- One pole of a mower's charging contacts: 28 V, 7 A, for over an hour at a time and up to six times a day.
- Datum: middle of the front end of its plastic holder; y outward, x along the mower (mm).
- Holder: a slot 16.0 wide and 1.52 high, sharp-edged at its mouth, running 13.5 deep to an open space for the wire. The holder's front end is 34.5 long, and a ramp stands 6 proud of it from x = 10.5 on.
- The station's sprung contact slides on along x and rests on a face at y = 5.5.
- Behind the holder a wire of 2.2 over its insulation must be joined on.
- Outdoors, with rain, fertiliser and wet grass.
- 10,000 a year.

The slot is 1.52 mm high, so I blank the strip flat from brass sheet of that thickness. It needs no bends. The station touches the sheet's outer edge.

The head starts beside the holder's ramp and is 26 mm long and 5.5 mm high. It is wider than the 16 mm tang, so that its shoulders can stop on the holder and set the contact face. Plain 0.8 mm fillets between tang and shoulders would meet the slot's sharp edges and could hold the contact face up to 0.8 mm too far out, at y = 6.3 instead of 5.5. So each side of the tang has a notch right under the shoulder, 1 mm deep and 1.5 mm long. Its 0.5 mm inside corners end 7.52 mm from the tang's middle, 0.48 mm short of the slot's edge, and the shoulders seat. The head's outer corners are rounded, 4 mm and 1.5 mm, so that the sprung contact slides on without catching. The tang is 16.04 mm wide, a light press in the slot that holds it while the glue sets.

The tang reaches 26 mm back, 12.5 mm past the slot, and narrows to 8 mm for easy entry. A 2.5 mm hole there takes the bare wire for soldering. Even beside the hole there are 11.5 × 1.52 = 17.5 mm² of brass, so 7 A is only 0.4 A/mm² and heating in the strip is slight. Tumbling removes the burr from the rubbing edge, and 8 µm of nickel guards the brass against corrosion.

CAD program (OpenSCAD, mm):

```openscad
// Charge strip. A flat contact with a tang for its wire. z = 0 is its underside, 0.76 below the middle of the holder's front end.

$fn = 96;
eps = 0.01;

CONTACT_W = 16;
CONTACT_T = 1.52;

TANG = CONTACT_W / 2 + 0.02;  // half its width
NOTCH = [1, 1.5];  // depth and length; under each shoulder, it clears the slot's sharp edge
// each corner: x, y, radius
CONTACT = [
    [10, 0, 0], [10, 5.5, 1.5], [-16, 5.5, 4], [-16, 0, 0],
    [NOTCH[0] - TANG, 0, 0.5], [NOTCH[0] - TANG, -NOTCH[1], 0.5],
    [-TANG, -NOTCH[1], 0], [-TANG, -20, 0], [-4, -26, 1],
    [4, -26, 1], [TANG, -20, 0], [TANG, -NOTCH[1], 0],
    [TANG - NOTCH[0], -NOTCH[1], 0.5], [TANG - NOTCH[0], 0, 0.5]
];
CONTACT_HOLE = [0, -21.5, 2.5];  // x, y, diameter

function xy(p) = [p[0], p[1]];
function unit(v) = v / norm(v);

// The points of one corner, rounded by radius between the ways in and out.
function bend(corner, radius, come, go) =
    radius == 0 ? [corner] :
    let (
        turn = atan2(cross(come, go), come * go),
        side = sign(turn),
        heading = atan2(come[1], come[0]),
        reach = radius * tan(abs(turn) / 2),
        centre = corner - come * reach + side * radius * [-come[1], come[0]],
        steps = ceil($fn * abs(turn) / 360)
    )
    [for (i = [0:steps])
        let (a = heading + turn * i / steps)
        centre + side * radius * [sin(a), -cos(a)]];

// The outline through rounded corners.
module outline(points) {
    n = len(points);
    polygon([
        for (k = [0:n - 1])
            let (
                corner = xy(points[k]),
                come = unit(corner - xy(points[(k + n - 1) % n])),
                go = unit(xy(points[(k + 1) % n]) - corner)
            )
            each bend(corner, points[k][2], come, go)
    ]);
}

difference() {
    linear_extrude(height = CONTACT_T)
        outline(CONTACT);
    translate([CONTACT_HOLE[0], CONTACT_HOLE[1], -eps])
        cylinder(d = CONTACT_HOLE[2], h = CONTACT_T + 2 * eps);
}
```
